A satellite receiver with a built-in compass rides on a thin mast on a drone. Design the piece between the two.

Requirements, with heights measured from the receiver's flat underside:
- Receiver: 68 mm across, 45 g, stuck on with foam tape.
- Mast: upright carbon tube, 6 mm outside, centred under the receiver. Its top end is 4 mm below the underside.
- The receiver's lead, 2.5 mm thick, comes down beside the seat, 25 mm from the mast's axis.
- The compass must not be disturbed, so nothing magnetic.
- Wind and vibration from flight; rain; -20 to 60 °C.
- Quantity: 100 a year.

Everything here is round about the mast, so the seat is turned from 6061 bar in one piece. Aluminium is non-magnetic, which the compass needs. Bare, it would corrode against the carbon mast in the rain, so the seat is anodised, and adhesive covers the mast's end and fills the gap round it.

The tape wants area, but the lead passes 25 mm from the axis. Its near side is at 23.75 mm, so a 44 mm disc leaves 1.75 mm. The disc is 2 mm thick, ample for 45 g.

Below it a stem, 11 mm across, has a socket 6.1 mm wide and 12 mm deep: two mast diameters of bond length, with 0.1 mm for adhesive. The socket ends 4 mm below the top face, where the mast stops, so the mast's height needs no measuring. A cone joins stem and disc and stiffens the disc's middle. The whole seat is 16 mm high.

The part in build123d (millimetres):

```python
"""Mast seat. Z points up from the stem's lower end; the top face, which carries the receiver, is at 16."""

from build123d import *

BOND_PLAY = 0.1
LEAD_IN = 0.5
MAST_D = 6
SEAT_D, SEAT_H, SEAT_SOCKET = 44, 16, 12


def section(points, plane=Plane.XZ):
    """Half section of a round piece through (radius, height); a third number chamfers that corner, or rounds it if negative."""
    with BuildSketch() as half:
        Polygon(*[p[:2] for p in points], align=None)
        for r, h, size in (p for p in points if len(p) > 2):
            corner = half.vertices().sort_by_distance((r, h, 0))[0]
            chamfer(corner, size) if size > 0 else fillet(corner, -size)
    return plane * half.sketch


def mast_seat_section():
    r = (MAST_D + BOND_PLAY) / 2
    return section([(0, SEAT_SOCKET), (r, SEAT_SOCKET), (r, 0, LEAD_IN), (5.5, 0, LEAD_IN), (5.5, SEAT_H - 5), (8.5, SEAT_H - 2), (SEAT_D / 2, SEAT_H - 2, LEAD_IN), (SEAT_D / 2, SEAT_H), (0, SEAT_H)])


half = mast_seat_section()
axis = Axis.Z

with BuildPart() as piece:
    revolve(half, axis)

result = piece.part
```
